We need the lower leg of a push handle, two a machine, 12,000 a year. Measure along the leg from its nearest point to the drum axle.

Below, it plugs into a plastic socket with a 27.2 mm bore, floor at −62.5 on the axis, sloping by 3°, and mouth at about +8. A 4.2 mm tapping screw enters from the side at −4. Above, it carries a U-shaped tube, 26.9 mm outside and 23.7 mm inside, whose end comes at 401. An M6 bolt crosses both at 413, square to the screw. The two must come apart for packing, and not wobble when bolted.

The grip is at 955, where a hard shove puts 62 N across each leg in the bolt's direction. Outdoors, black, and light.

The leg is 6063-T6 tube, 26.9 mm outside, so it runs flush into the upper tube. With 80 µm of powder a side it measures 27.06 mm, a push fit in the socket.

The top must go inside a 23.7 mm bore, so it is turned down to a 23.1 mm spigot. That needs a thick tube: the 3.2 mm wall leaves 1.3 mm at the spigot, whereas a 1.6 mm wall would leave nothing. The spigot goes 70 mm deep, three diameters, to limit wobble. A short cone below it seats the upper tube and lines up the bolt holes.

The bolt hole is the weak section, since it cuts the most stressed fibres. About 28 Nm on 295 mm³ gives 96 MPa, against a yield of about 170.

The tube is sawn, turned, coated and then drilled: 6.6 mm through for the bolt, and a 3.5 mm pilot in one wall for the screw.

The model, in OpenSCAD:

```openscad
// Lower handle. Along z, with zero at the leg's nearest point to the drum axle.

$fn = 96;

PIPE = 26.9; // outside diameter of the leg and the upper tube, as DN20 pipe
M6_HOLE = 6.6;
SOCKET_FLOOR = -62.5;
SHUT_OFF = 3; // slope of the socket's floor, in degrees; the tube's end meets its high side
SCREW_AT = -4;
SCREW_PILOT = 3.5;
SHOULDER_AT = 396;
CONE_END = 401.3;
JOINT_AT = 401;
BOLT_AT = 413;
LOWER_WALL = 3.2;
SPIGOT_D = 23.1;
SPIGOT_END = JOINT_AT + 70; // three diameters deep, with 0.28 of play when spigot and bore are coated
LEAD_IN = 0.5;
LOWER_END = SOCKET_FLOOR + PIPE / 2 * tan(SHUT_OFF);

bore = PIPE / 2 - LOWER_WALL;
r = PIPE / 2;
spigot = SPIGOT_D / 2;

module tube() {
    rotate_extrude()
        polygon([
            [bore, LOWER_END],
            [r - LEAD_IN, LOWER_END],
            [r, LOWER_END + LEAD_IN],
            [r, SHOULDER_AT],
            [spigot, CONE_END],
            [spigot, SPIGOT_END - LEAD_IN],
            [spigot - LEAD_IN, SPIGOT_END],
            [bore, SPIGOT_END]
        ]);
}

module bolt_hole() {
    translate([0, 0, BOLT_AT])
        rotate([90, 0, 0])
            cylinder(d = M6_HOLE, h = 2 * PIPE, center = true);
}

module screw_pilot() {
    translate([0, 0, SCREW_AT])
        rotate([0, 90, 0])
            cylinder(d = SCREW_PILOT, h = PIPE);
}

difference() {
    tube();
    bolt_hole();
    screw_pilot();
}
```
